Needed: 200 a year of the fixed part of a drone's outrunner motor. It holds stator and bearings, and cools the speed controller on top of it.

Datum in mm: motor axis, z 0 at the upper face, rotor toward -z.
- Arm mount on the upper face: M3 screws from above at (±21,±19), outline ⌀67 cut off at y ±23.
- Stator: bore 22, from z -17 to -8.
- Two bearings 8 × 16 × 5, from z -18.5 and z -8.5 upward. The shaft's collar pushes up on the lower one.
- The rotor's rim, ⌀64.6 to 67, turns with its upper edge at z -5.6.
- Controller above: M2 screws at (13.4,±17.4), (-26.4,4.6). Its hot area, x 11.5 to 23 and y ±13, lies on a 1 mm soft pad to be squeezed by 30%. Solder joints stand out below it at (5.3,±2.4) and (9,±1.7).
- Three motor leads pass at x 26, y 0 and ±6.5.
- Thrust 47 N upward, torque 1.5 N m, 5,000 rpm. Rain and cooling air pass through.

Bearings and stator must share one axis, so the part is turned from 6061 aluminium, and slots, lands and screw holes are milled afterwards. Aluminium also spreads the controller's heat.

The flange is 67 mm across and 5 mm thick, which leaves 0.6 mm to the rotor's rim. Below it a tube of 21.95 mm takes the stator, which stops against a 25 mm shoulder at z -8. The stator is bonded on, as it has 0.05 mm of play: 1.5 N m is 136 N at the tube's surface, or 0.22 MPa over the joint's 620 mm².

Both bearing seats are 16.03 mm, so the outer rings slide in and are bonded without press force. A 14 mm step between them takes the 47 N from the lower bearing. The upper bearing stands 0.1 mm clear of the step, so the two don't fight over position.

Three lands 0.7 mm high carry the controller and set the pad's squeeze from 1 to 0.7 mm. One slot passes the leads and two more, 22 × 5 mm, let air and water through.

CAD program (CadQuery, mm):

```python
"""Motor base."""

import cadquery as cq

MOTOR_D = 67
MOTOR_SCREWS = [(x, y) for x in (-21, 21) for y in (-19, 19)]
ESC_SCREWS = [(13.4, -17.4), (13.4, 17.4), (-26.4, 4.6)]
LAND_D = 4.6
LAND_H = 0.7
BASE_T, BEARING_688, BEARING_Z = 5, (8, 16, 5), (-8.5, -18.5)
STATOR_BORE = 22
STATOR_Z = (-17, -8)
BASE_VENT_Y = 27
LEAD_SLOT_X = 26


def steps(start, *rows, inside=False, edge=0.3):
    """The (diameter, z) outline of a turned face from rows of (diameter, z where it ends), with its outer corners chamfered."""
    out, back = [], 2 * edge * (1 if inside else -1)
    for k, (d, end) in enumerate(rows):
        proud = [not 0 <= n < len(rows) or (rows[n][0] - d) * back > 4 * edge * edge for n in (k - 1, k + 1)]
        out += [(d + back, start), (d, start + edge)] if proud[0] else [(d, start)]
        out += [(d, end - edge), (d + back, end)] if proud[1] else [(d, end)]
        start = end
    return out


BASE_OUTSIDE = steps(BEARING_Z[1], (STATOR_BORE - 0.05, STATOR_Z[1]), (25, -BASE_T), (MOTOR_D, 0), edge=0.4)
BEARING_SEAT_D, SPACER_Z = BEARING_688[1] + 0.03, (BEARING_Z[1] + BEARING_688[2], BEARING_Z[0])
BASE_INSIDE = steps(BEARING_Z[1], (BEARING_SEAT_D, SPACER_Z[0]), (14, SPACER_Z[1] - 0.1), (BEARING_SEAT_D, -1.5), (22, 0), inside=True)       # the last is room for the solder joints

result = (
    cq.Workplane("XZ")
    .polyline([(d / 2, z) for d, z in BASE_OUTSIDE + BASE_INSIDE[::-1]])
    .close()
    .revolve(360, (0, 0), (0, 1))
    .copyWorkplane(cq.Workplane("XY"))
    .pushPoints([(0, BASE_VENT_Y), (0, -BASE_VENT_Y)])
    .slot2D(22, 5)
    .cutBlind(-BASE_T)
    .pushPoints([(LEAD_SLOT_X, 0)])
    .slot2D(19, 5, 90)
    .cutBlind(-BASE_T)
    .pushPoints(ESC_SCREWS)
    .circle(LAND_D / 2)
    .extrude(LAND_H)
    .copyWorkplane(cq.Workplane("XY", origin=(0, 0, LAND_H)))
    .pushPoints(MOTOR_SCREWS)
    .hole(3)
    .pushPoints(ESC_SCREWS)
    .hole(2)
)
```
